- Covers the cables where a floor duct ends at a control cabinet.
- Datum: the duct's end, on its centreline at floor level; x runs toward the cabinet.
- Duct: 136 mm wide and 80 mm high outside, of 2 mm steel sheet, ending at x = 0. The cover is welded to its end.
- Cabinet: side wall at x = 280 mm, flat only above 160 mm. Below that it curves under, with a 70 mm radius, to an underside 90 mm up.
- The wall holds two M4 nuts, 175 mm up and 25 mm either side of the centreline.
- Inside run eight cables and hose bundles, up to 20 mm thick, which go on beneath the cabinet.
- The cabinet stands on castors and must come away from the duct.
- Dusty shop floor; the cover carries no load.
- Quantity: 60 a year.

The box has to bridge from a low duct to a wall that is flat only above 160 mm. It is cut and bent from 2 mm S235 sheet, open at the floor and toward the cabinet.

It is 156 mm wide, 10 mm more than the duct on each side, and 120 mm high. At the duct end the roof slopes down by 24 mm to a short front that closes the space above the duct. Beside the duct 8 mm stays open on each side, so dust gets in there, as it does from beneath the cabinet.

The body stops at x = 274 mm, 6 mm short of the wall's flat face. The cabinet curves away below that face, so at the height of the roof the gap beside the tab is 19 mm. From its roof a 90 mm wide tab steps out to the wall and turns up to 186 mm. That puts the two screw holes on flat metal at 175 mm, where a driver reaches them from outside. Undoing two screws parts the box from the cabinet.

The box stands on the floor and the nuts stand on castors, and a shop floor is easily 2 or 3 mm out between the two. Round 4.5 mm holes would let an M4 screw shift only 0.25 mm up or down, and could miss the nuts. So the holes are upright slots, 4.5 mm wide and 10.5 mm long, which give 3.25 mm either way.

The part in CadQuery (millimetres):

```python
"""Cabinet duct box. Here x runs away from the cabinet, against the brief's x: the cabinet's wall is at x = -280."""

import cadquery as cq

SHEET = 2
BEND = 2
DUCT_H = 80
HOOD_LOW, DUCT_BOX_W = (274, 120), 156  # length and height of the duct's end box, and its width
DUCT_TAB, DUCT_TAB_OUT = (90, 186), 6  # each box is screwed on by a tab of this width and top
DUCT_SLACK = 3  # the tab's holes are drawn out by this much up and down, as the floor is uneven and the cabinet stands on castors
DUCT_SCREWS = [(-25, 0), (25, 0)]
SCREW_HOLE = 4.5


def bent(points, radius=BEND, t=SHEET):
    """The section of a bent strip: one face runs through the points, and the metal lies to its left."""
    points = [cq.Vector(*p) for p in points]
    ways = [(b - a).normalized() for a, b in zip(points, points[1:])]
    lefts = [cq.Vector(-w.y, w.x) for w in ways]
    miters = [(a + b) * (1 / (1 + a.dot(b))) for a, b in zip(lefts, lefts[1:])]
    other = [p + s * t for p, s in zip(points, [lefts[0], *miters, lefts[-1]])]
    sketch = cq.Sketch().polygon([*points, *other[::-1], points[0]])
    for k in range(1, len(points) - 1):
        inner, outer = (other[k], points[k]) if ways[k - 1].cross(ways[k]).z > 0 else (points[k], other[k])
        sketch = sketch.reset().vertices(cq.selectors.NearestToPointSelector(inner.toTuple())).fillet(radius)
        sketch = sketch.reset().vertices(cq.selectors.NearestToPointSelector(outer.toTuple())).fillet(radius + t)
    return sketch.reset()


def duct_box(length, height):
    """An end box of the floor duct, from x = -length to 0, where its roof slopes down to the duct."""
    half, slope = DUCT_BOX_W / 2, 24
    box = (
        cq.Workplane("YZ", origin=(-length, 0, 0))
        .placeSketch(bent([(half, 0), (half, height), (-half, height), (-half, 0)]))
        .extrude(length - slope - 4)
    )
    roof = (
        cq.Workplane("XZ", origin=(0, 5 - half, 0))
        .placeSketch(bent([(0, DUCT_H - SHEET), (0, height - slope), (-slope, height), (-length, height)]))
        .extrude(-(2 * half - 10))
    )
    box = box.union(roof)
    for y in (-half, half - SHEET):
        cheek = (
            cq.Workplane("XZ", origin=(0, y, 0))
            .polyline([(-slope - 5, 0), (0, 0), (0, height - slope), (5 - slope, height - 5), (-slope - 5, height - 5)])
            .close()
            .extrude(-SHEET)
        )
        box = box.union(cheek)
    tab = SHEET - DUCT_TAB_OUT - length
    strip = (
        cq.Workplane("XZ")
        .placeSketch(bent([(5 - length, height), (tab, height), (tab, DUCT_TAB[1])]))
        .extrude(DUCT_TAB[0] / 2, both=True)
    )
    slots = (
        cq.Workplane("YZ", origin=(tab, 0, DUCT_TAB[1] - 11))
        .pushPoints(DUCT_SCREWS)
        .slot2D(2 * DUCT_SLACK + SCREW_HOLE, SCREW_HOLE, 90)
        .extrude(-SHEET)
    )
    return box.union(strip).cut(slots)


result = duct_box(*HOOD_LOW)
```
